The heel wall of a foot tray is too limp for the actuator that pushes on it, and this piece must lead the force into the tray's side walls. The tray is a steel channel, 130 mm wide inside, and its heel wall is 2 mm thick. Counted from that wall's inner face, a plastic foot shell begins 28 mm ahead. The wall's top edge has two notches, 10.2 mm wide and 2 mm deep, 40 mm either side of the centre line. Two lugs, 24 mm apart, bring in up to 460 N at that edge, square to the wall and in both directions, and 930 N when a user leans on the foot. The tray is coated once this piece is in place; 2,000 a year are needed.

The force acts square to the heel wall, so a flat strip lying along the wall's top works on edge, where it is stiff. Between the side walls it is a beam: 465 N from each lug, 53 mm from the nearer end, gives 24.6 N m. At 20 mm deep and 2 mm thick its section is 2 x 20² / 6 = 133 mm³, so the stress is 185 MPa, under the 235 MPa yield of S235. The depth leaves 8 mm to the foot shell.

It is laser cut and welded in. Two tabs of 10 x 2 mm drop into the wall's notches and place it. Its weight lies ahead of the wall, so a block on the tray's floor props its front edge until it is tacked. Its length of 129.4 mm leaves 0.3 mm at each side wall, so it drops in without force and the weld still bridges the gap.

CAD program (FreeCAD, mm):

```python
"""Heel rib."""

import FreeCAD as App
import Part
from FreeCAD import Vector

SHEET = 2
GAP = 4  # between the walls of the tray and of the wider channels that it nests in
BASE_HALF = 85
HOUSING_HALF = BASE_HALF - SHEET - GAP
CRADLE_HALF = HOUSING_HALF - SHEET - GAP
TRAY_HALF = CRADLE_HALF - SHEET - GAP
LUG_TAB = 10
RIB_DEPTH, RIB_TAB_Y, RIB_GAP = 20, 40, 0.3  # depth ahead of the heel wall, tabs' distance from the centre line, gap at each side wall
SIDES = (-1, 1)  # near, far
half = TRAY_HALF

rib_half = half - SHEET - RIB_GAP
bar = Part.makeBox(RIB_DEPTH, 2 * rib_half, SHEET, Vector(0, -rib_half, 0))
tabs = [
    Part.makeBox(SHEET, LUG_TAB, SHEET, Vector(-SHEET, side * RIB_TAB_Y - LUG_TAB / 2, 0))
    for side in SIDES
]
bar = bar.multiFuse(tabs).removeSplitter()

result = bar
Part.show(result)
```
